A mechanical bird turns on a slim hollow post, and this piece keeps the post from dropping out of its bearing block while also carrying the bird's socket. From the block's top face, the post's bearing, 2.45 mm in diameter in a 2.5 bore, ends in a shoulder 0.1 mm up; above that the post is 2.02 mm, and the socket, 3.4 mm in diameter, has its underside at 1.3 mm. The load is the bird's weight, under 0.1 N, the piece turns with the post and passes an opening that leaves it 5.4 mm across, and since it can be seen under the bird it should not catch the eye; 300 a year.

A plain ring does both jobs, turned from free-cutting brass bar.

Its bore is reamed to 2.0 mm and grips the 2.02 post. Pressed down to the shoulder, it stands 0.1 mm clear of the block, so it can't clamp the post and stop it turning. It is 1.2 mm long, which brings its top to 1.3 mm, where the socket rests.

The outside is 3.4 mm, the same as the socket, so the two read as one stem. With its edges broken by 0.1 mm, the ring still overlaps the 2.5 bore by 0.35 mm all round, ample for 0.1 N.

Dark paint keeps bright brass from showing under the bird.

The model, in build123d:

```python
"""Post collar. z = 0 is its underside, on the post's shoulder, 0.1 above the block's top face."""

import math
from build123d import *

POST_COLLAR = [(3.4, 1.2)]


def total(steps):
    return sum(length for _, length in steps)


def edges_of(rows):
    ends = [row[-2:] for row in rows]
    return [Edge.make_three_point_arc(at, row[:2], row[2:]) if len(row) == 4 else Edge.make_line(at, row) for at, row in zip(ends, rows[1:])]


def patch(rows):
    """The face inside an outline, which a line closes if it is open."""
    rows = [tuple(row)[:2] if isinstance(row, Vector) else row for row in rows]
    face = Face(Wire(edges_of(rows if math.dist(rows[0], rows[-1][-2:]) < 1e-6 else [*rows, rows[0]])))
    return face if face.normal_at().Z > 0 else -face


def shaft_profile(steps, edge=0.1):
    """(radius, z) of a turned piece, with a lead-in at each end and shoulder."""
    points, z, radii = [], 0, [0, *(d / 2 for d, _ in steps), 0]
    for before, (d, length), after in zip(radii, steps, radii[2:]):
        r = d / 2
        points += [(r - edge, z), (r, z + edge)] if r - before > edge + 0.13 else [(r, z)]
        z += length
        points += [(r, z - edge), (r - edge, z)] if r - after > edge + 0.13 else [(r, z)]
    return points


def lathe_section(points):
    return Plane.XZ * patch([(0, points[0][1]), *dict.fromkeys(points), (0, points[-1][1])])


steps = POST_COLLAR
bore = 2

with BuildPart() as part:
    revolve(lathe_section(shaft_profile(steps)), Axis.Z)
    if bore:
        Cylinder(bore / 2, 2 * total(steps), mode=Mode.SUBTRACT)

result = part.part
```
